One shaft drives three pallet chains together, and the chains must stay in step so that the pallet doesn't twist. From the first chain's plane, the others are at 537.5 and 1,075 mm; keyed sprockets with 30 mm bores reach from 5.5 mm before to 24.5 mm past each plane, 30 mm bearings with grub screws centre at 59, 478.5 and 1,134 mm, and a gearbox with a 30 mm keyed bore sits from 1,158 mm to an end disc at 1,280 mm, held by an M12 screw. The gearmotor gives 190 N m, 285 at peak, and 4,150 N of chain pull on sprockets of 45.8 mm radius; all hubs slide on from the ends, the open lengths need paint in damp stores at -30 to +40 °C, and 150 are needed a year.

Every bore is 30 mm, so the shaft has one nominal diameter, in C45: sawn from bright bar to 1,310 mm, with keyways milled and one end tapped M12.

The worst bending is at the first sprocket, which hangs 59 mm outside its bearing. If one chain took the whole pull, that would be 245 N m, or 92 MPa, with 36 MPa of torsion from 190 N m. At the peak of 285 N m it would be 367 N m, or 139 MPa, with 54 MPa of torsion: together about 170 MPa, and C45 yields only above 300 MPa, so it holds. With 190 N m shared evenly, the shaft twists by about 0.02 rad from the gearbox to the first chain, which then lags by less than 1 mm, or by about 1.4 mm at the peak.

The seats are ground to 29.96 mm so hubs and bearings slide on by hand. Two long open spans are 29.8 mm, so hubs can pass over their paint. The sprocket keyways are 28 mm long and sit under the hubs; the gearbox's is 50 mm. All are 8 mm wide and 4 mm deep.

The part in CadQuery (millimetres):

```python
"""Deck shaft, along z from its plain end, which lies 30 mm before the first chain's plane.

DECK_X and the places worked out from it count from a point 312.5 mm before that plane.
"""

import cadquery as cq

PITCH = {5: 0.8, 6: 1, 8: 1.25, 10: 1.5, 12: 1.75, 14: 2, 20: 2.5}  # ISO 261, coarse
END_THREAD = (12, 24)
DECK_GEAR_KEY, DECK_GEAR_WIDTH = (8, 7, 50, 4), 120
DECK_X, CHAIN_CENTRES = 850, 1075
STRANDS_X = (DECK_X - CHAIN_CENTRES / 2, DECK_X, DECK_X + CHAIN_CENTRES / 2)
STRAND_W = 70
TOOTH_W = 11
SPROCKET_L = 30
SHAFT_D = 30
SPROCKET_KEY = (8, 7, 28, 4)
SHAFT_GROUND, SHAFT_RELIEF = SHAFT_D - 0.04, SHAFT_D - 0.2  # 30 f7 on the bare seats; hubs pass over the painted spans
DECK_GEAR_OUT = 58  # from the last strand, just beyond its bearing
DECK_GEAR_X = STRANDS_X[2] + STRAND_W / 2 + DECK_GEAR_OUT + DECK_GEAR_WIDTH / 2
SHAFT_X = (STRANDS_X[0] - 30, DECK_GEAR_X + DECK_GEAR_WIDTH / 2 - 8)
SHAFT_SPANS = ((STRANDS_X[0] + 85, STRANDS_X[1] - 85), (STRANDS_X[1] + 30, STRANDS_X[2] - 15))
SPROCKET_KEY_AT = (SPROCKET_L - TOOTH_W) / 2


def shaft_keyway(d, key, z):
    w, _, length, depth = key
    floor = d / 2 - depth
    return cq.Workplane("YZ", origin=(floor, 0, z)).slot2D(length, w, 90).extrude(d - floor)


def deck_keys():
    """Each key with the diameter of its seat and its place from the shaft's start."""
    return [(SHAFT_D, SPROCKET_KEY, x + SPROCKET_KEY_AT - SHAFT_X[0]) for x in STRANDS_X] + [(SHAFT_D, DECK_GEAR_KEY, DECK_GEAR_X - SHAFT_X[0])]


length = SHAFT_X[1] - SHAFT_X[0]
shaft = cq.Workplane("XY").circle(SHAFT_GROUND / 2).extrude(length).edges("%CIRCLE").chamfer(0.4)
for a, b in SHAFT_SPANS:
    shaft = shaft.cut(
        cq.Workplane("XY", origin=(0, 0, a - SHAFT_X[0])).circle(SHAFT_D).circle(SHAFT_RELIEF / 2).extrude(b - a)
    )
for key in deck_keys():
    shaft = shaft.cut(shaft_keyway(*key))

# A blind thread with three pitches of tap drill beyond it
thread_d, thread_depth = END_THREAD
pitch = PITCH[thread_d]
result = (
    shaft.faces(">Z")
    .workplane(origin=(0, 0, length))
    .cboreHole(round(thread_d - pitch, 1), thread_d, thread_depth, depth=thread_depth + 3 * pitch)
)
```
